To tension a rubber track, its front wheel moves fore and aft on a sliding member, and that member is yours. It runs in a fixed square tube, 52 mm inside and 160 mm deep. Zero is the tube's front mouth.

With the track taut, the plate that carries the wheel's fork has its rear face 30 mm ahead of zero, and it must be able to come back those 30 mm. A screw pushes from behind; its tip can be set anywhere from 150 to 70 mm behind zero, and an 8 mm end plate will close your part there. The wheel's axis is 124 mm ahead of zero. In a hard reverse turn it pulls 6 kN rearward and 3.5 kN downward. Expect mud. Two a machine, 300 a year.

The downward pull makes this a beam as well as a strut: 3.5 kN at 124 mm is 434 N·m at the guide's mouth. A standard 2 inch square section, 50.8 mm with a 4 mm wall, has a modulus of about 9,900 mm³. That is 44 MPa in bending and some 9 MPa from the push, easy for S235.

The same section leaves 1.2 mm of total play in the 52 mm guide, enough to slide with paint on and some dirt, so nothing has to be machined.

I cut it 135 mm long. With the track taut, 30 mm stands out and 105 mm stays in the guide, about twice its width, which limits tilt to roughly 0.65°. The ends are sawn square for the plates at front and back. A 4 mm fillet round the front end couldn't enter the guide, and would stop the plate up to 4 mm short of its 30 mm return. So I bevel that end 3 mm at 45°, all round the outside, and the plate's weld is laid in the bevel and ground flush. The last 1 mm of the wall stays square, to stand against the plate. The weld, 3 mm deep, carries 3.5 kN at 94 mm, or 329 N·m: about 42 MPa, and 11 MPa from the push.

The part in build123d (millimetres):

```python
"""Tension slider. z runs forward from its rear end, which lies 105 mm behind the guide's mouth with the track taut.
SLIDER_X counts from the machine's own origin, where that mouth is at 505."""

from functools import cache
from build123d import *

SLIDER_S = 50.8
TUBE_WALL = 4
WELD_BEVEL = 3  # leaves 1 mm of the wall square against the fork's plate
SLIDER_X = (400, 535)
CUT = Mode.SUBTRACT


def span(pair):
    return pair[1] - pair[0]


def box_tube(w, h, wall, length):
    """Hollow section along z from 0."""
    with BuildPart() as tube:
        with BuildSketch():
            RectangleRounded(w, h, 2 * wall)
            RectangleRounded(w - 2 * wall, h - 2 * wall, wall, mode=CUT)
        extrude(amount=length)
    return tube.part


@cache
def make_tension_slider():
    """The weld to the fork's plate fills the bevel and is ground flush, so that it enters the guide."""
    with BuildPart() as slider:
        add(box_tube(SLIDER_S, SLIDER_S, TUBE_WALL, span(SLIDER_X)))
        chamfer(slider.faces().sort_by(Axis.Z)[-1].outer_wire().edges(), WELD_BEVEL)
    return slider.part


result = make_tension_slider()
```
